A thin link drives each swinging spray lance of a cleaning drone. It has a ball joint at each end and two threaded rods between them. This part joins the rods at mid-length.

- Rods: M3, right-hand, 60 mm long, on one axis.
- Ball centres: 159.7 mm apart. With the rods screwed into the joints, their inner ends stand 6.9 mm either side of the middle.
- There must be a little spare thread for setting the length.
- Load: 20 N, push and pull, about once a second.
- It should stiffen the link's middle.
- Constant spray, no maintenance. 200 a year.

The middle of a slender link in compression bends most, so the joint between the rods is made the stiffest stretch: a 6 mm round sleeve, 32 mm long, with 1.5 mm of wall round the threads.

That length follows from the rods. Their ends are 6.9 mm from the middle, and ends at 16 mm give each rod 9 mm of engagement, three times its diameter. The threads are cut 11 mm deep, so each rod can still go in nearly 2 mm further when the length is set. The 2.5 mm tap drill runs right through, but the middle 10 mm of its bore has no thread, and this keeps the rods apart.

Type 303 stainless turns and taps freely, which suits small deep threads, and it stands the spray once passivated. The sleeve is turned from bar and tapped from both ends. Its outer edges are chamfered.

The part in CadQuery (millimetres):

```python
"""Link sleeve."""

import cadquery as cq

THREAD_D = 3
THREAD_PITCH = 0.5

SLEEVE_D = 6
SLEEVE_HALF = 16
SLEEVE_THREAD = 11

sleeve = (
    cq.Workplane("XY")
    .circle(SLEEVE_D / 2)
    .extrude(SLEEVE_HALF, both=True)
    .faces("<Z or >Z")
    .chamfer(0.5)
    .faces(">Z")
    .workplane()
    .hole(THREAD_D - THREAD_PITCH)
)

# Threads stand at their major diameter
for end in (">Z", "<Z"):
    sleeve = sleeve.faces(end).workplane().hole(THREAD_D, SLEEVE_THREAD)

result = sleeve
```
